To tension a robot's drive belt, the clamp at the belt's end is drawn along its track by an M6 screw, and this part is what the screw pulls against. The clamp has an M6 thread in its end face, on the track's middle line and 12 mm above the track. That face moves through 12 mm, and must stay between 1 and 13 mm from this part. The track is a flat aluminium face that can be drilled and tapped, 55 mm wide at its narrowest. Its metal is at least 10 mm thick from 15 mm either side of the middle line outward, but as little as 5 mm between. Setting the belt takes 550 N; if the clamp's own screws slip, the pull can reach 1.6 kN. A fitter must reach the M6 screw's head from the far side. There are three in each robot, 900 a year.

The pull acts 12 mm above the track and tries to tip the part over its front edge. A solid block, 14 mm along the pull, 52 mm wide and 24 mm high, is the plain answer. It is milled from 6061, with holes from only two directions.

Two M5 screws hold it, 37 mm apart and 7 mm behind the tipping edge. At 1.6 kN they take 1,600 x 12 / 7 = 2.7 kN between them, well within an M5's preload.

Their heads sit in counterbores halfway down, so a 20 mm screw still enters the track by 8 mm. The M6 screw passes through a 6.6 mm cross hole at 12 mm, midway between them, and its head bears on the block's back, where a key reaches it. The width leaves 1.5 mm on each side of the narrowest track.

CAD program (CadQuery, mm):

```python
"""Tension block."""

import cadquery as cq

CLAMP_W = 48
CLAMP_SCREWS = (30, 37)
JACK_Z = 12
TENSIONER_L = 14
TENSIONER_H = 24
CLEARANCE = {3: 3.4, 4: 4.5, 5: 5.5, 6: 6.6, 8: 9}
COUNTERBORE = {3: 6.5, 4: 8, 5: 9.5, 6: 11, 8: 14}

TENSIONER_SEATS = [(0, -CLAMP_SCREWS[1] / 2), (0, CLAMP_SCREWS[1] / 2)]

piece = (
    cq.Workplane("XY", origin=(TENSIONER_L / 2, 0, 0))
    .box(TENSIONER_L, CLAMP_W + 4, TENSIONER_H, centered=(True, True, False))
    .edges("|Z")
    .fillet(2)
    .faces(">Z")
    .workplane(origin=(TENSIONER_L / 2, 0, 0))
    .pushPoints(TENSIONER_SEATS)
    .cboreHole(CLEARANCE[5], COUNTERBORE[5], TENSIONER_H - 12)
    .faces(">X")
    .workplane(origin=(0, 0, JACK_Z))
    .hole(CLEARANCE[6])
)

result = piece
```
